- Main member of one side of a motorcycle paddock stand. It joins a lifting hook, a wheel axle and a handle, all in one upright plane.
- Datum: the axle, 37.5 mm above the floor; positions are for the parked stand.
- Top: a 25 mm square sleeve lies across the plane, its centre 93 mm behind and 318 mm above the axle, tipped 18 degrees to the rear.
- Rear: a level spigot, 27 mm in diameter, 15.5 mm below the axle. It reaches 75 mm into this part, whose end is 214 mm behind the axle.
- Axle bracket: two cheeks 32 mm apart inside, reaching 26 mm from the axle toward the rear, 34 degrees upward.
- The centre line of a hollow 16 mm brace runs from 152 mm behind and 15 mm below the axle to 58 mm behind and 211 mm above it.
- Load: 1,890 N down, 108 mm behind the axle and up to 82.5 mm to one side.
- 40,000 a year, for left and right.

A single bend in one plane joins all the points and makes left and right the same piece. The tube is S355, 32 x 2 mm, which fills the gap between the bracket's cheeks. Bending at the axle is 204 Nm fore and aft and 156 Nm sideways, 257 Nm together. On 1,331 mm³ that is 193 MPa, without counting the brace.

The bend turns 108 degrees at a radius of 64 mm, two diameters, which a draw bender makes without flattening the tube much. The level leg runs 0.5 mm higher than the spigot's axis, so the spigot rests on the floor of the 28 mm bore. An 8 mm hole below, near the spigot's inner end, takes a plug weld.

The top has a notch 25.4 mm wide and 3 mm deep, which locates the sleeve for welding. A 3 mm vent under the brace's foot lets hot air out while the brace is welded shut. Both ends are chamfered 1 mm outside. Powder coat follows welding.

The model, in CadQuery:

```python
"""Side tube. The origin is the corner of the centre lines, 15 mm in front of the axle and 15 mm below it; -Y is to the rear, Z is up."""

from math import cos, radians, sin, tan
import cadquery as cq

TUBE_D = 32
TUBE_WALL = 2  # precision tube, EN 10305-3, with its inner seam bead cut flush
TUBE_EDGE = 1  # chamfer at both ends of a side tube
VENT_D = 3  # lets hot air out of a bar while it is welded shut
BEND_R = 64
LEG_L = 229  # from the corner of the centre lines
LEAN = 18  # of the uprights, toward the handle
SLEEVE_AT = 350  # up the upright, from the corner
CRADLE_H, CRADLE_PLAY = 3, 0.4  # the sleeve lies in a notch, welded all round
BRACE_AT = 167  # along the leg, from the corner
BRACE_TILT = 22.5
PLUG_D, PLUG_AT = 8, 63  # hole under the leg, filled by a plug weld to the spigot
SLEEVE_A = 25
UP = cq.Vector(0, -sin(radians(LEAN)), cos(radians(LEAN)))
CRADLE_AT = SLEEVE_AT - SLEEVE_A / 2
VENT_AT = BRACE_AT - TUBE_D / 2 * tan(radians(BRACE_TILT))  # under the brace's foot


def side_path():
    setback = BEND_R * tan(radians(90 + LEAN) / 2)  # from the corner to the bend's ends
    bend_end = UP * setback
    top = UP * (CRADLE_AT + CRADLE_H)
    return (
        cq.Workplane("YZ")
        .moveTo(-LEG_L, 0)
        .lineTo(-setback, 0)
        .tangentArcPoint((bend_end.y, bend_end.z), relative=False)
        .lineTo(top.y, top.z)
        .wire()
    )


tube = (
    cq.Workplane("XZ", origin=(0, -LEG_L, 0))
    .circle(TUBE_D / 2)
    .circle(TUBE_D / 2 - TUBE_WALL)
    .sweep(side_path())
)
# the outer edge of each end
tube = tube.faces("%PLANE").edges(cq.selectors.LengthNthSelector(-1)).chamfer(TUBE_EDGE)

notch = (
    cq.Workplane("XY")
    .box(2 * TUBE_D, SLEEVE_A + CRADLE_PLAY, SLEEVE_A, centered=(True, True, False))
    .translate((0, 0, CRADLE_AT))
    .rotate((0, 0, 0), (1, 0, 0), LEAN)
)
vent = cq.Workplane("XY", origin=(0, -VENT_AT, 0)).circle(VENT_D / 2).extrude(TUBE_D)
plug = cq.Workplane("XY", origin=(0, PLUG_AT - LEG_L, 0)).circle(PLUG_D / 2).extrude(-TUBE_D)

result = tube.cut(notch).cut(vent).cut(plug)
```
